- Insulates the top of a 45 °C oven inside a gauge's casing, and gives two folded cables a soft bed.
- Datum: the oven cover's top face, centred on the oven.
- Cover: 60 mm across, with supports that reach out to the casing's wall, 73 mm in diameter.
- Grommet: its rim is 8.5 x 16 mm and 1.5 mm high, centred at (4, 8.5) with the long side along y. A ribbon leaves through it, whose 11.8 x 4.5 mm plug must pass this part.
- Heater leads: a 2.5 mm sleeve rises at (31.2, 0), then bends inward on a 6 mm radius to lie on top.
- Circuit board: 14.4 mm above the datum. The ribbon's fold below it takes 8.6 mm.
- The room may be as cold as 15 °C.
- Yearly quantity 4,000; no load beyond the cables' weight.

Between cover and board there are 14.4 mm, and the ribbon's fold takes 8.6 mm, so at most 5.8 mm is left. I use 5 mm foam, cut flat with a steel-rule die, since the outline is all that needs shaping.

- **Disc:** 70.6 mm across. It covers the oven and leaves 1.2 mm to the casing's wall.
- **Window:** 9.5 x 17 mm, which clears the grommet's rim by 0.5 mm all round. The plug goes through it too, so the foam can be laid on after the ribbon is in place.
- **Notch:** 8 mm wide and 10 mm deep from the edge. It reaches 5.9 mm inward of the sleeve, which gives the leads room for their 6 mm bend.

Even with 15 °C directly above, foam of 0.04 W/mK would lose only 0.04 × 0.0039 m² × 30 / 0.005 = 0.9 W.

The part in FreeCAD (millimetres):

```python
"""Foam top. Its window passes the ribbon's plug and clears the grommet; the oven leads bend inward in its notch."""

import FreeCAD as App
import Part
from FreeCAD import Vector

FOAM_T = 5
FOAM_D = 70.6
CHANNEL_W = 8
CHANNEL_DEPTH = 10
RIBBON_AT = (-11, 8.5)
SLOT_AT, SLOT_L, SLOT_W, SLOT_R = (4, RIBBON_AT[1]), 13, 5.5, 1  # it passes the JST PH plug, 11.8 x 4.5
GROMMET_RIM = 1.5
WINDOW_PLAY = 0.5


def slot(grow):
    """The outline of the ribbon's slot in the oven cover, as a block as thick as the foam."""
    width, length = SLOT_W + 2 * grow, SLOT_L + 2 * grow
    block = Part.makeBox(width, length, FOAM_T, Vector(-width / 2, -length / 2, 0))
    corners = [e for e in block.Edges if e.BoundBox.ZLength > FOAM_T / 2]
    return block.makeFillet(SLOT_R + grow, corners)


foam = Part.makeCylinder(FOAM_D / 2, FOAM_T)
window = slot(GROMMET_RIM + WINDOW_PLAY).translated(Vector(*SLOT_AT, 0))
notch = Part.makeBox(
    2 * CHANNEL_DEPTH, CHANNEL_W, FOAM_T, Vector(FOAM_D / 2 - CHANNEL_DEPTH, -CHANNEL_W / 2, 0)
)

result = foam.cut(window).cut(notch).removeSplitter()
Part.show(result)
```
